For launch, an M3 bolt pulls a 12 mm cup in a robot arm down onto this post with 650 N, until a heated sleeve stretches the bolt and breaks it. The post must locate the cup in every direction. Origin: middle of the foot, z upward; mm.

- The cup's face lies at z 20.7. It has two crossed V grooves, flanks at 45°, 1.7 deep.
- The sleeve, 10.2 in diameter and 12.7 long, sits on the bolt inside the post, under an insulating washer 10 x 0.5. It reaches 100 °C.
- The bolt's head, 5.5 across flats and 2 high, is under the sleeve. A spanner must reach it with the post mounted, and the broken bolt must not escape.
- Two M2 screws at x ±9 hold the post. The heater's lead leaves at (0, 5).

Vibration adds 90 N sideways, 1.3 N m of tilt and 2 N m of twist. Four a year.

The 650 N closes on itself: the cup presses on the top, the sleeve pushes up from inside, and only the 1.5 mm roof between them is squeezed. The walls see just the vibration, so 1.2 mm round a 10.6 mm bore is enough.

It is a round part with a flatted foot, so I turn it from 7075, then mill it, and hard anodise it for the teeth. Stacked up, 5.7 mm of arch, 12.7 of sleeve, 0.5 of washer and the roof give 20.4 mm.

Four teeth with 45° flanks stand on top, cut from two crossed ridges and blunted at 1.6 mm. They locate the cup without relying on friction, and leave its face 0.3 mm clear.

The arch, 14 mm wide, goes right through the foot. It admits the spanner and the lead, and is too low for the broken bolt to drop out. Tilt across the 13 mm foot is the worst case: 90 N x 20.4 mm + 1.3 N m = 3.1 N m, over 6.5 mm and two screws about 240 N each.

The part in OpenSCAD (millimetres):

```openscad
// Lock tower.

$fn = 96;
eps = 0.01;

M2_CLEAR = 2.2;
M3_CLEAR = 3.2;
LEAD_IN = 0.3;
BREAKER = [10.2, 12.7];  // the sleeve with its heaters
BREAKER_WASHER = [10, 5.3, 0.5];  // glass-epoxy: it keeps the sleeve's heat out of the tower
TOWER_D = 13;
TOWER_BORE = 10.6;
TOWER_ROOF = 1.5;
TOWER_FOOT = [22, 9.5];  // diameter, height; flatted to the tower's width
TOWER_ARCH = [14, 5.7];  // through the foot, for a spanner; the parted bolt stays caught in it
TOWER_H = TOWER_ARCH[1] + BREAKER[1] + BREAKER_WASHER[2] + TOWER_ROOF;
TOWER_SCREWS = [[-9, 0], [9, 0]];
TOOTH_APEX = 2;  // flanks at 45 degrees
TOOTH_H = 1.6;
TEETH_D = 11.5;
TEETH_BORE = 7;

// A round piece, from the (diameter, z) corners of its half section.
module turned(profile)
    rotate_extrude()
        polygon([for (p = profile) [p[0] / 2, p[1]]]);

module bore(d, low, high)
    translate([0, 0, low])
        cylinder(d = d, h = high - low);

// Two right-angled ridges that cross, standing on z = 0 with a root just below it.
module crossed_vees(height)
    for (a = [0, 90])
        rotate([90, 0, a])
            linear_extrude(2 * TOWER_D, center = true)
                polygon([[-height, -eps], [height, -eps], [height, 0], [0, height], [-height, 0]]);

module teeth()
    intersection() {
        crossed_vees(TOOTH_APEX);
        difference() {
            bore(TEETH_D, -1, TOOTH_H);
            bore(TEETH_BORE, -2, TOOTH_H + 1);
        }
    }

module foot()
    linear_extrude(TOWER_FOOT[1])
        intersection() {
            circle(d = TOWER_FOOT[0]);
            square([TOWER_FOOT[0] + 2, TOWER_D], center = true);
        }

TOWER_INSIDE = [
    [TOWER_BORE + 2 * LEAD_IN, TOWER_ARCH[1]],
    [TOWER_BORE, TOWER_ARCH[1] + LEAD_IN],
    [TOWER_BORE, TOWER_H - TOWER_ROOF]
];

difference() {
    union() {
        cylinder(d = TOWER_D, h = TOWER_H);
        foot();
        translate([0, 0, TOWER_H])
            teeth();
    }
    turned(concat(
        [[0, -eps], [TOWER_INSIDE[0][0], -eps]],
        TOWER_INSIDE,
        [[0, TOWER_H - TOWER_ROOF]]
    ));
    bore(M3_CLEAR, TOWER_H - TOWER_ROOF - eps, TOWER_H + eps);
    translate([-TOWER_ARCH[0] / 2, -TOWER_FOOT[0] / 2, -eps])
        cube([TOWER_ARCH[0], TOWER_FOOT[0], TOWER_ARCH[1] + eps]);
    for (p = TOWER_SCREWS)
        translate(p)
            bore(M2_CLEAR, -eps, TOWER_FOOT[1] + eps);
}
```
